A precision spindle's upper bearing pair needs its outer rings held down and dirt kept out, without friction. Heights are from the top of the bearing, which is 180 mm outside; its fixed ring may be touched only outside 168 mm diameter. The housing's 224 mm end face lies 3.2 mm lower, with eight M6 threads at 101 mm radius. Spacers between the two bearings are ground to hold that 3.2 mm. The shaft turns inside as a 138 mm collar up to 14 mm, where a 192 mm flange begins. A fixed cover with a 194 mm bore lies 8 mm up. The spindle may see 220 N m of overturning. It's an indoor machine, and we build 30 a year.

Two jobs share one turned ring. For clamping, its underside has a step 3 mm deep where the bearing stands 3.2 mm proud. The ring therefore bears on the bearing and stays 0.2 mm off the housing, so the screws always pinch the bearing. It touches only between 168 and 180 mm diameter; further in, it is relieved by 1.5 mm to clear the turning inner ring.

Eight countersunk M6 screws hold it. Overturning loads the worst one by 2 x 220 / (8 x 0.101) = 545 N, far below its preload. The 10 mm flange ends 1 mm under the fixed cover, which is why the heads are flush.

For sealing, the middle rises as a weir, 184 mm across, to 0.5 mm below the shaft's flange. The bore also clears the collar by 0.5 mm. Dirt that gets past the flange's rim lands outside the weir, and nothing rubs. C45 tube is turned, drilled in a jig and blackened.

CAD program (CadQuery, mm):

```python
"""Azimuth clamp ring. Its zero is the flange's underside, 3 mm below the top of the bearing; FLANGE_Z and AZ_TOP are heights above the floor."""

import math
import cadquery as cq

EDGE = 0.5  # lead-in on turned edges
SLIP = 0.05  # radial play between the ring's step and the bearing's outside
CLEARANCE = {3: 3.4, 4: 4.5, 5: 5.8, 6: 6.6, 8: 9, 10: 11}
CONE_HEAD = 2.24  # ISO 10642 head, in thread diameters

BORE, OUTSIDE, BALL = 120, 180, 18  # 7024 AC P4, sealed
PITCH_R = (BORE + OUTSIDE) / 4
INNER_LAND = math.floor(PITCH_R - 0.3 * BALL)  # Radius to which a shoulder may cover the inner ring.
OUTER_LAND = math.ceil(PITCH_R + 0.5 * BALL)  # Radius from which a shoulder may cover the outer ring.

FLANGE_Z = 224
AZ_TOP = 210
NECK_SHORT = 3
AZ_CLAMP_D, AZ_CLAMP_T, AZ_CLAMP_SCREW_R = 220, 10, 101
WEIR_D, MAZE, MAZE_RELIEF = 184, 0.5, 1.5  # the clamp ring rises under the shaft's flange, so that what falls past it stays outside; gap of the labyrinths


def lathe_section(*corners):
    """Corners (r, z), counter-clockwise, with every outside corner broken by EDGE."""
    points = []
    for before, corner, after in zip(corners[-1:] + corners[:-1], corners, corners[1:] + corners[:1]):
        a, b, c = (cq.Vector(*p) for p in (before, corner, after))
        if (b - a).cross(c - b).z > 0:
            points += [b + (a - b).normalized() * EDGE, b + (c - b).normalized() * EDGE]
        else:
            points.append(b)
    return [(round(p.x, 3), round(p.y, 3)) for p in points]


AZ_CLAMP_Z = AZ_TOP - NECK_SHORT
AZ_CLAMP_SECTION = lathe_section(
    (OUTSIDE / 2 + SLIP, AZ_CLAMP_Z),
    (AZ_CLAMP_D / 2, AZ_CLAMP_Z),
    (AZ_CLAMP_D / 2, AZ_CLAMP_Z + AZ_CLAMP_T),
    (WEIR_D / 2, AZ_CLAMP_Z + AZ_CLAMP_T),
    (WEIR_D / 2, FLANGE_Z - MAZE),
    (INNER_LAND + MAZE, FLANGE_Z - MAZE),
    (INNER_LAND + MAZE, AZ_TOP + MAZE_RELIEF),
    (OUTER_LAND, AZ_TOP + MAZE_RELIEF),
    (OUTER_LAND, AZ_TOP),
    (OUTSIDE / 2 + SLIP, AZ_TOP),
)

result = (
    cq.Workplane("XZ", origin=(0, 0, -AZ_CLAMP_Z))
    .polyline(AZ_CLAMP_SECTION)
    .close()
    .revolve(360, (0, 0), (0, 1))
    .copyWorkplane(cq.Workplane("XY", origin=(0, 0, AZ_CLAMP_T)))
    .polarArray(AZ_CLAMP_SCREW_R, 0, 360, 8)
    .cskHole(CLEARANCE[6], CONE_HEAD * 6, 90)
)
```
